- Four of these hold the two side tubes of a robot chassis parallel, 457.2 mm apart face to face.
- At each end a 1/4-20 bolt comes through the tube and stands 12.7 mm beyond its inner face, on the rod's axis.
- The axis lies 6.6 mm from the tube's top or bottom edge. A flat deck rests on the top edge and may run across the rod.
- The tubes try to roll over under load, which pushes or pulls each rod with 460 N.
- Unequal rods would twist the frame.
- Dry indoor and outdoor use; 400 a year.

The load is small and the rod is long, so buckling is the case to check. A 12.7 mm hexagon in 6061-T6 with a flute down each flat has a second moment of about 1,100 mm⁴. Over 457 mm with pinned ends it buckles at about 3.5 kN, against 460 N.

With a flat upward the hexagon reaches 6.35 mm from its axis, just under the deck. The flutes take out about a fifth of the metal.

The section is extruded with a 5.1 mm bore, the tapping size for 1/4-20, so no deep drilling is needed. Each rod is sawn, faced at both ends to make all four equal, and tapped 16 mm deep, which leaves 3.3 mm beyond the bolt's tip. A 0.2 mm chamfer starts the thread.

The part in build123d (millimetres):

```python
"""Cross rod."""

import math
from build123d import *

ROD_L = 457.2  # the clear width between the tubes
ROD_AF = 12.7
ROD_THREAD_L = 16  # tapped 1/4-20 in each end
ROD_LAND, ROD_FLUTE, ROD_TIP_R, ROD_EDGE_R, ROD_FLUTE_R = 1.5, 2.3, 0.8, 0.5, 1.6
ROD_LEAD_IN = 0.2
UNC_QUARTER = (6.35, 1.27)
TAP_DRILL_QUARTER = 5.1
UP = (Align.CENTER, Align.CENTER, Align.MIN)


def rod_section():
    """A 1/2 in. hexagon with a flute down each flat, and a bore at the core size of a 1/4-20 tap."""
    corner = ROD_AF / 2 / math.cos(math.radians(30))
    flute_w = corner - 2 * ROD_LAND
    with BuildSketch() as rod:
        RegularPolygon(corner, 6)
        fillet(rod.vertices(), ROD_TIP_R)
        with PolarLocations(ROD_AF / 2, 6, start_angle=30):
            Polygon((0, -flute_w / 2), (1, -flute_w / 2), (1, flute_w / 2), (0, flute_w / 2), (-ROD_FLUTE, 0), align=None, mode=Mode.SUBTRACT)
        by_radius = rod.vertices().group_by(lambda v: round(math.hypot(v.X, v.Y), 2))
        fillet(by_radius[1], ROD_EDGE_R)
        fillet(rod.vertices().group_by(lambda v: round(math.hypot(v.X, v.Y), 2))[0], ROD_FLUTE_R)
        Circle(TAP_DRILL_QUARTER / 2, mode=Mode.SUBTRACT)
    return rod.sketch


with BuildPart() as rod:
    extrude(rod_section(), amount=ROD_L)
    with Locations((0, 0, 0), (0, 0, ROD_L - ROD_THREAD_L)):
        Cylinder(UNC_QUARTER[0] / 2, ROD_THREAD_L, align=UP, mode=Mode.SUBTRACT)
    chamfer([e for e in rod.edges().filter_by(GeomType.CIRCLE) if e.is_closed and round(e.arc_center.Z, 2) in (0, ROD_L)], ROD_LEAD_IN)

result = rod.part
```
